Under each front arm of a toy quadcopter, a cover closes the arm and the inner half of its leg, and lets the lamp inside shine out. Volume: 120,000 a year.

Datum: ground under the craft's centre; s runs out along the arm, z up.

- The frame's edge lies at z 38 out to s 112, then curves down through (119,35.7) and (125.8,22) to the toe at s 128, z 1.5. A rubber foot grips both leg halves up to z 5.2.
- Frame bosses, 3.2 mm thick, end at z 37.6 at s 53.1, 76.6 and 119.9, for 1.4 mm screws from below.
- A gear wheel, 20.2 mm across, turns at s 106.1; its shaft's head reaches down to z 31.6. The pinion, 4.1 mm across, is at s 94.5, down to z 32.5.
- The lamp board's underside is z 37; its pegs stand at s 61.4 and 70.9.
- The lower body ends at s 46, with a 5.5 mm eye round the inner screw's post.
- Landings from 0.5 m load the leg.

Light has to pass and landings have to be survived, so this is clear ABS, moulded in a polished tool with a 0.9 mm wall.

The belly lies at z 34.3, too high for the gears. A round cup therefore bulges down under them to z 29.8. Inside it measures 21.6 mm, which leaves 0.7 mm round the wheel and 0.9 mm under the shaft's head. A smaller cup beside it clears the pinion.

Three posts rise to the frame's bosses. Each has a socket in its top that centres the cover on the boss, and a deep hole below that hides the screw's head. The inner post is 5.2 mm thick and fits the lower body's eye with 0.15 mm all round. Two low ribs end 0.1 mm under the lamp board and keep it on its pegs. A tongue at the toe locks into the frame's half of the leg, so the halves can't slide apart sideways under the foot.

The part in CadQuery (millimetres):

```python
"""Front light cover."""

import math
import cadquery as cq

HALF_BASE = 75                      # rotor shafts stand on a square of 150
POD = HALF_BASE * math.sqrt(2)      # the shaft's distance from the craft's middle, along the arm's diagonal
WALL = 0.9
DRAFT = 0.7
SEAM = 38
BELLY = 34.3
LEG_END = 1.5
STUB = 46                           # the lower body ends this far out along each diagonal
BODY_FRONT, WAIST = -31.5, 25.5
ARM_ROOT, ARM_SCREW_U, KNEE_U = STUB + 0.15 - POD, (-29.5, -53), 13.8
SEAM_LINE = [(ARM_ROOT, SEAM), (13.3, SEAM, 11), (20.6, 22, 55), (22.4, -2)]
BELLY_LINE = [(-90, BELLY), (10.5, BELLY, 10), (17.6, 20, 42), (18.9, -2)]
COVER_POD_PLAN = [(-58, 7.7, 50), (-27, 6.7, 50), (1.5, 12.6, 12), (20.2, 3.4, 10), (30, 6.4, 0)]
TOE_TONGUE = [(19.3, 3.15, 0), (21.8, 3.15, 0), (22.1, 2.75, 0), (24.85, 2.3, 0.5)]  # (outward, across, radius)
CLEAR = 1.6
HEAD_ROOM = 3
BOSS = 3.2
PLAY = 0.2                          # between mouldings that slip together
COVER_SEAT, COVER_BOSS = 36.6, 37.6  # heights of the screw seat and of the socket's floor, where the frame's boss ends
COVER_POST = BOSS + 2
MODULE = 0.3
PINION_TEETH = 11
GEAR_TEETH = 66
CENTRES = MODULE * (PINION_TEETH + GEAR_TEETH) / 2
CUP_D, PINION_CUP_D, CUP_Z, CUP_EDGE = 23.4, 8.4, 29.8, 1.4
LED_BOARD_Z = 37
LED_POSTS = (-3.4, 6.1)


def tan(degrees):
    return math.tan(math.radians(degrees))


def in_pod(x, y):
    """A point of the craft's plan in the pod's own frame (u outward, v across)."""
    return (x - y) / math.sqrt(2) - POD, (x + y) / math.sqrt(2)


def both_sides(half):
    """Closes the +v half of an outline, given from root to toe, with its mirror image."""
    return [*((u, -v, r) for u, v, r in half), *reversed(half)]


def box_outline(x0, x1, y0, y1):
    return [(x0, y0), (x1, y0), (x1, y1), (x0, y1)]


def bends(corners, closed=True):
    """For each corner: its point, the ways in and out, its radius and the angle turned to the left."""
    points = [cq.Vector(c[0], c[1], 0) for c in corners]
    for i, p in enumerate(points):
        way_in = (p - points[i - 1] if closed or i else points[1] - p).normalized()
        way_out = (points[(i + 1) % len(points)] - p).normalized() if closed or i < len(points) - 1 else way_in
        yield p, way_in, way_out, corners[i][2] if len(corners[i]) > 2 else 0, math.atan2(way_in.cross(way_out).z, way_in.dot(way_out))


def inset(corners, by, closed=True):
    """The same line moved to its left: inward, for an outline that runs anticlockwise."""
    moved = []
    for p, way_in, way_out, radius, turn in bends(corners, closed):
        q = p + cq.Vector(0, 0, 1).cross(way_in + way_out).normalized() * (by / math.cos(turn / 2))
        moved.append((q.x, q.y, radius and max(radius - math.copysign(1, turn) * by, 0.1)))
    return moved


def line(corners):
    """A closed outline of straight lines through corners (x, y), rounded where a radius follows."""
    edges, ends = [], []
    for p, way_in, way_out, radius, turn in bends(corners):
        reach = radius * math.tan(abs(turn) / 2)
        ends.append((p - way_in * reach, p + way_out * reach, way_in))
    for i, (start, end, way) in enumerate(ends):
        if (end - start).Length > 1e-6:
            edges.append(cq.Edge.makeTangentArc(start, way, end))
        edges.append(cq.Edge.makeLine(end, ends[(i + 1) % len(ends)][0]))
    return cq.Wire.assembleEdges(edges)


def tapered(corners, z0, z1, draft=DRAFT, at=None):
    """A prism from z0 that narrows toward z1; it has the given outline at the height `at`, or at z0."""
    rate = tan(draft) * math.copysign(1, z1 - z0)
    at = z0 if at is None else at
    wires = [line(inset(corners, rate * (z - at))).translate(cq.Vector(0, 0, z)) for z in (z0, z1)]
    return cq.Workplane(obj=cq.Solid.makeLoft(wires, True))


def post(u, d, z0, z1, draft=DRAFT):
    """A round post or pocket that has the diameter d at its tip z1 and widens toward its root z0."""
    height = abs(z1 - z0)
    return cq.Workplane(obj=cq.Solid.makeCone(
        d / 2 + height * tan(draft), d / 2, height, cq.Vector(u, 0, z0), cq.Vector(0, 0, z1 - z0)))


def pin(u, d, z0, z1):
    return cq.Workplane("XY", origin=(u, 0, z0)).circle(d / 2).extrude(z1 - z0)


def beneath(profile, lift=0, half=16, floor=-30):
    """All that lies under one of the arm's side profiles, to `half` on each side of its plane."""
    profile = inset(profile, lift, closed=False)
    outline = line([*profile, (profile[-1][0], floor), (profile[0][0], floor)])
    return (
        cq.Workplane("XY")
        .add(outline)
        .toPending()
        .extrude(2 * half)
        .rotate((0, 0, 0), (1, 0, 0), 90)
        .translate((0, half, 0))
    )


HULL_PLAN = [in_pod(15, BODY_FRONT), *both_sides(COVER_POD_PLAN), in_pod(WAIST, -11)]
COVER_SCREWS = [*ARM_SCREW_U, KNEE_U]  # the third stands in the leg's knee, and centres the gear cup


def cup(wall):
    """The round pocket of a light cover, in which wheel and pinion run."""
    wheel, pinion = (
        post(u, d - 2 * wall, BELLY + 0.7 + wall, CUP_Z + wall).faces("<Z").edges().fillet(CUP_EDGE - wall)
        for u, d in ((0, CUP_D), (-CENTRES, PINION_CUP_D))
    )
    return wheel.union(pinion)


def hull_room(wall):
    """The underside of the arm, from the belly up past the seam, less a wall."""
    body = tapered(inset(HULL_PLAN, wall), 44 + wall, LEG_END - wall, at=SEAM).cut(beneath(BELLY_LINE, wall))
    if not wall:
        # The long edges between the upright sides and the faces that look down
        body = body.faces().filter(lambda f: f.normalAt().z < -0.03).edges("not (|Y or <X)").fillet(WALL)
    return body


cover = (
    hull_room(0)
    .intersect(beneath(SEAM_LINE))
    .union(cup(0))
    .cut(hull_room(WALL))
    .cut(cup(WALL))
)

# Sunk posts for the screws; the frame's bosses sit in their tops
for u in ARM_SCREW_U:
    cover = cover.union(post(u, COVER_POST, BELLY + 0.5, COVER_BOSS + 0.5))
cover = cover.union(post(KNEE_U, COVER_POST, 10, COVER_BOSS + 0.5).cut(beneath(BELLY_LINE, WALL / 2)))
for u in COVER_SCREWS:
    cover = (
        cover
        .cut(post(u, HEAD_ROOM - 0.1, 20, COVER_SEAT))
        .cut(pin(u, CLEAR, BELLY, SEAM))
        .cut(post(u, BOSS + PLAY, SEAM + 1, COVER_BOSS, 5))
    )

# The tongue at the toe fills the frame's channel, and keeps the leg's halves in line
cover = cover.union(tapered(both_sides(TOE_TONGUE), LEG_END, LEG_END + WALL, 8))

# Ribs that keep the LED board on its pegs
for led in LED_POSTS:
    u = sum(ARM_SCREW_U) / 2 + led
    cover = cover.union(
        tapered(box_outline(u - WALL / 2, u + WALL / 2, -2.4, 2.4), BELLY + 0.5, LED_BOARD_Z - 0.1, at=LED_BOARD_Z))

# The frame of a light cover: x runs along its arm's diagonal, from the craft's middle
result = cover.translate((POD, 0, 0))
```
